In a toy's voice unit this part sits on the motor's shaft, drives the record's belt and carries two governor weights. Heights are from the back of the case, along the motor's axis.

- The shaft is 2.0 mm, knurled, and comes from the front. It ends at z = 10.1; the motor's boss begins at z = 18.0.
- The motor is held at 2,400 rpm. The record, 50.0 mm across, must turn at 242 rpm. The flat belt is 3 × 0.5 mm and runs at z = 6.75.
- The belt is hooked on last, from the back, and must not slip off again.
- The weights are half rings of 3 g, from z = 10.9 to 16.3. Their inner radius is 2.2 mm. Each has a radial slot 1.7 mm wide that ends 5.6 mm from the axis. They must turn with the shaft and slide 0.4 mm outward.
- All this turns in an 18.0 mm drum.

100,000 a year are needed.

The speeds set the belt's seat. Measured to the middle of the belt's thickness, 50.5 × 242 / 2,400 = 5.1 mm, less its 0.5 mm, gives a diameter of 4.6 mm. The seat is slightly crowned at z = 6.75, so the belt centres itself.

The back end is a cone that leads the belt up and over a collar, 5.8 mm across. The collar then keeps it on.

In front a spool carries the weights. Its two flanges are 16 mm across and stand 5.6 mm apart at the hub, which leaves 0.1 mm at each face. Its hub is 4.4 mm, where the weights rest. Two vanes, 1.5 mm thick and reaching out to 5.5 mm, drive them and guide their slide.

I mould all this in one piece of acetal, since the weights slide on it at every start. The 1.94 mm bore grips the knurl over 7.6 mm. The belt's seat overhangs the shaft, but the belt pulls only lightly.

CAD program (build123d, mm):

```python
"""Pulley. About the motor's axis: a cone that leads the belt on, a collar that keeps it there, the crown, and the spool that carries the governor's weights."""

import math
from build123d import *

THIN = 1.5  # wall of the inner parts
DRAFT = 1.0
SHAFT_D = 2.0
PRESS = 0.02
MOTOR_PRESS = 0.06  # acetal on the fine knurl of a motor's shaft
END_PLAY = 0.1
RECORD_FACE = 9.5
RECORD_RIM = 5.5
BELT_Z = RECORD_FACE - RECORD_RIM / 2
PULLEY_D = 4.6
GOVERNOR_Z = (10.9, 16.3)
SPOOL_HUB, SPOOL_D, VANE = 4.4, 16.0, (THIN, 5.5)  # the vanes drive the weights: thickness, reach


def level(z=0.0):
    return Plane.XY.offset(z)


def rect(u0, u1, v0, v1, r=0.0):
    return [(u0, v0, r), (u1, v0, r), (u1, v1, r), (u0, v1, r)]


def outline(points, inset=0.0):
    """A sketch through corners (u, v) or (u, v, radius), drawn in by inset."""
    if sum(a[0] * b[1] - a[1] * b[0] for a, b in zip(points, [*points[1:], points[0]])) < 0:
        points = points[::-1]
    corners = []
    for before, here, after in zip([points[-1], *points], points, [*points[1:], points[0]]):
        p = Vector(*here[:2])
        u, v = (p - Vector(*before[:2])).normalized(), (Vector(*after[:2]) - p).normalized()
        turn = math.atan2(u.cross(v).Z, u.dot(v))
        inward = Vector(-u.Y - v.Y, u.X + v.X).normalized()
        p += inward * (inset / math.cos(turn / 2))
        r = here[2] if len(here) > 2 else 0
        if r:
            r = max(r - inset * math.copysign(1, turn), min(r, 1.3))
            run = r * math.tan(abs(turn) / 2)
            corners.append((p - u * run, p + inward * math.copysign(r / math.cos(turn / 2) - r, turn), p + v * run))
        else:
            corners.append((p,))
    edges = []
    for corner, following in zip(corners, [*corners[1:], corners[0]]):
        if len(corner) == 3:
            edges.append(Edge.make_three_point_arc(*corner))
        if (corner[-1] - following[0]).length > 1e-6:
            edges.append(Edge.make_line(corner[-1], following[0]))
    return Face(Wire(edges))


def disc(d, u=0.0, v=0.0):
    return Pos(u, v) * Face(Wire.make_circle(d / 2))


def prism(plane, sketch, depth, draft=DRAFT):
    """The sketch (or list of corners) extruded from the plane; it narrows by the draft as it goes."""
    sketch = sketch if isinstance(sketch, Face) else outline(sketch)
    way = Vector(0, 0, math.copysign(1, depth))
    solid = extrude(sketch, depth, Axis.Z.direction, mode=Mode.PRIVATE).solid()
    if draft:
        sides = [f for f in solid.faces() if abs(f.normal_at().Z) < 0.5]
        solid = solid.draft(sides, Plane((0, 0, 0), z_dir=way), draft)
    return plane.location * solid


def pad(plane, sketches, depth, draft=DRAFT, mode=Mode.ADD):
    """Feature: extrudes one sketch or several, with draft."""
    several = isinstance(sketches, list) and not isinstance(sketches[0], tuple)
    sketches = [s if isinstance(s, Face) else outline(s) for s in (sketches if several else [sketches])]
    if draft:
        add([prism(plane, s, depth, draft) for s in sketches], mode=mode)
    else:
        extrude([plane.location * s for s in sketches], depth, plane.z_dir, mode=mode)


def pocket(plane, sketches, depth, draft=DRAFT):
    pad(plane, sketches, depth, draft, Mode.SUBTRACT)


def turned(section, plane=Plane.XY, inset=0.0):
    """The section (radius, height) revolved about the plane's normal."""
    return plane.location * revolve(Plane.XZ * outline(section, inset), Axis.Z, mode=Mode.PRIVATE).solid()


def bore(z0, z1, tight=PRESS, shaft_d=SHAFT_D):
    """Feature: the hole that is pressed on a shaft."""
    pocket(level(z0), disc(shaft_d - tight), z1 - z0, 0)


r, hub, rim, tip = PULLEY_D / 2, SPOOL_HUB / 2, SPOOL_D / 2, BELT_Z - 4
low, high = GOVERNOR_Z[0] - END_PLAY, GOVERNOR_Z[1] + END_PLAY
with BuildPart() as pulley:
    add(turned([(0, tip), (r - 0.5, tip), (r + 0.6, tip + 1.2), (r + 0.6, tip + 1.5), (r - 0.1, tip + 1.8), (r, BELT_Z), (r - 0.1, low - 1.3),
                (rim, low - 1.1), (rim, low - 0.2), (hub, low), (hub, high), (rim, high + 0.2), (rim, high + 1.1), (hub, high + 1.3), (0, high + 1.3)]))
    pad(level(low - 0.5), rect(-VANE[0] / 2, VANE[0] / 2, -VANE[1], VANE[1]), high - low + 1, 0)
    bore(tip, high + 1.3, MOTOR_PRESS)

result = pulley.part
```
